- Closes the rear of a small air cylinder, and its outer face forms the floor of a locating recess. That face is the datum; depths run inward.
- Housing: bore 11.0 mm to depth 1.6, then a 15° ramp down to 10.4 mm.
- A round wire ring, 0.8 mm thick, lies at depth 0 to 0.8, half in the housing's groove. It must spring 0.4 mm inward to come out.
- O-ring 8.5 x 1 mm seals against the 10.4 mm bore.
- The piston's soft bumper, 6.5 mm across, stops against the cap at depth 1.4. The piston's flat end, 8 mm across, then stands at depth 5.4 and may come 0.2 mm nearer.
- Load: 5.9 bar, 50 N outward. Dry air, -10 to 60 °C.
- Needed: 10,000 a year.

Every surface is round, so the cap is turned from 6061-T6 bar and anodised. It is 4.9 mm long, which leaves 0.5 mm to the piston's end and so room for the bumper to give.

A 10.93 mm flange steps to a 10.33 mm spigot through a 15° cone. The cone lands on the housing's ramp and stops the cap without a separate shoulder. Behind the flange a 9.3 mm boss, 0.8 mm high, brings the outer face level with the recess floor. It leaves 0.45 mm inside the wire ring, just enough for the ring to spring out of its groove.

The O-ring groove has an 8.8 mm root and is 1.3 mm wide, for just under 0.2 mm of squeeze on the 1 mm cord. A pocket of 7.2 x 3.5 mm takes the bumper. It leaves a 1.4 mm floor and 0.8 mm of wall under the groove, ample for 50 N.

CAD program (FreeCAD, mm):

```python
"""Cap. Along Z from its outer face, which is the floor of the locating recess. Pushed in, its cone stops on the body's ramp."""

import math
import FreeCAD as App
import Part
from FreeCAD import Vector

LEAD_IN = 0.3  # chamfer round both ends of the cap
RECESS_D, RECESS_DEPTH = 11, 1.5  # 11 H9 once coated, for a locating spigot
CAP_BORE = 10.4
RAMP_ANGLE = 15
RAMP_SLOPE = math.tan(math.radians(RAMP_ANGLE))
CAP_RAMP_L = (RECESS_D - CAP_BORE) / 2 / RAMP_SLOPE
RING_WIRE = 0.8
CAP_BOSS_D = 9.3
CAP_FLANGE_T, CAP_SPIGOT_L, CAP_LAND, CAP_PLAY = 0.8, 3.3, 0.6, 0.07  # 0.075 of play once both are coated
CAP_POCKET_D, CAP_POCKET_DEPTH = 7.2, 3.5
CORD = 1
SQUEEZE = 0.2
O_GROOVE_W = 1.3
O_GROOVE_D = CAP_BORE - 2 * (CORD - SQUEEZE)
CAP_FLANGE_X = RECESS_DEPTH + RING_WIRE
CAP_SPIGOT_X = CAP_FLANGE_X + CAP_FLANGE_T
CAP_END_X = CAP_SPIGOT_X + CAP_SPIGOT_L
CAP_SEAL_X = CAP_END_X - CAP_LAND - O_GROOVE_W / 2

flange, spigot = (RECESS_D - CAP_PLAY) / 2, (CAP_BORE - CAP_PLAY) / 2
boss = CAP_BOSS_D / 2
pocket = CAP_POCKET_D / 2
flange_z = CAP_FLANGE_X - RECESS_DEPTH
spigot_z = CAP_SPIGOT_X - RECESS_DEPTH
end_z = CAP_END_X - RECESS_DEPTH
groove_z = CAP_SEAL_X - O_GROOVE_W / 2 - RECESS_DEPTH

# Half section: radius, height
outline = [
    (0, 0),
    (boss - LEAD_IN, 0),
    (boss, LEAD_IN),
    (boss, flange_z),
    (flange, flange_z),
    (flange, spigot_z),
    (spigot, spigot_z + CAP_RAMP_L),
    (spigot, groove_z),
    (O_GROOVE_D / 2, groove_z),
    (O_GROOVE_D / 2, groove_z + O_GROOVE_W),
    (spigot, groove_z + O_GROOVE_W),
    (spigot, end_z - LEAD_IN),
    (spigot - LEAD_IN, end_z),
    (pocket, end_z),
    (pocket, end_z - CAP_POCKET_DEPTH),
    (0, end_z - CAP_POCKET_DEPTH),
]
section = Part.Face(Part.makePolygon([Vector(r, 0, z) for r, z in outline + outline[:1]]))
cap = section.revolve(Vector(0, 0, 0), Vector(0, 0, 1), 360)

result = cap
Part.show(result)
```
